The roller chamber of a dry sweeper is open at the front so that litter can enter, but the roller mustn't spit it back out. I need the curtain that hangs there.

Heights are from the floor. The chamber's steel front wall ends at 60 mm, and the chamber is 366 mm wide between its side plates. The curtain is held against the wall by a flat bar 16 mm high and 336 long, with M3 screws at 68 mm, 50 and 150 mm either side of the middle. Crumbs and grit up to 12 mm should pass beneath without touching. Bigger light litter, such as paper cups, should push through, and the curtain should close again behind it. The robot drives at up to 1.1 m/s for hours a day. Being able to trim the height a little would help. 200 a year.

It has to yield to a paper cup and still fall back, so I use EPDM sheet only 1 mm thick, cut on a steel-rule die. That gives outline, slits and holes in one stroke.

The sheet is 362 mm wide, which leaves 2 mm at each side plate, and hangs 53 mm below the screws. Its lower edge is then 15 mm above the floor, clear of the 12 mm grit. Eleven slits, 3 mm wide and 30 mm apart, divide it into twelve fingers, so a piece of litter bends only those it meets and the rest stay shut. The slits stop 2 mm below the clamping bar, which leaves the fingers nearly their full length to bend.

The four screw holes are upright slots, 3.4 x 9 mm, so the flap can be shifted by almost 3 mm either way.

Only crushed cups get in, so that need is not fully met. A whole one is about 80 mm across its rim, and the steel wall's edge at 60 mm stops it, whatever curtain hangs there. To take whole cups, the wall must end above 80 mm, the way past the roller into the hopper must be as high, and the curtain must grow longer by as much as the wall's edge rises. Until then they have to be picked up by hand.

The model, in OpenSCAD:

```openscad
// Front flap.

$fn = 96;

CLEAR_M3 = 3.4;  // ISO 273 clearance hole
STRIP_W = 16;
// litter passes under the front flap, or bends its thin fingers aside
FLAP_T = 1;
FLAP_LOW = 15;
FLAP_BOLT_Z = 68;
CROSS_BOLT_X = [-150, -50, 50, 150];
HOPPER_X = 181;

hang = FLAP_BOLT_Z - FLAP_LOW;

// A centred rectangle with rounded corners, or a slot if the radius is too large for it.
module rounded(size, radius) {
    r = min(radius, min(size) / 2);
    hull()
        for (x = [-1, 1], y = [-1, 1])
            translate([x * (size[0] / 2 - r), y * (size[1] / 2 - r)])
                circle(r);
}

// Built flat on its line of screws, which lies 68 mm above the floor, with y up.
// Slotted holes let the height be trimmed.
module skirt(length, bolts, hang) {
    difference() {
        translate([0, (STRIP_W / 2 + 1 - hang) / 2])
            rounded([length, STRIP_W / 2 + 1 + hang], 2);
        for (x = bolts)
            translate([x, 0])
                rounded([CLEAR_M3, 9], 99);
    }
}

module slits(hang, length) {
    for (x = [-150:30:150])
        translate([x, -hang])
            rounded([3, 2 * length], 99);
}

linear_extrude(FLAP_T)
    difference() {
        skirt(2 * HOPPER_X, CROSS_BOLT_X, hang);
        slits(hang, hang - STRIP_W / 2 - 2);
    }
```
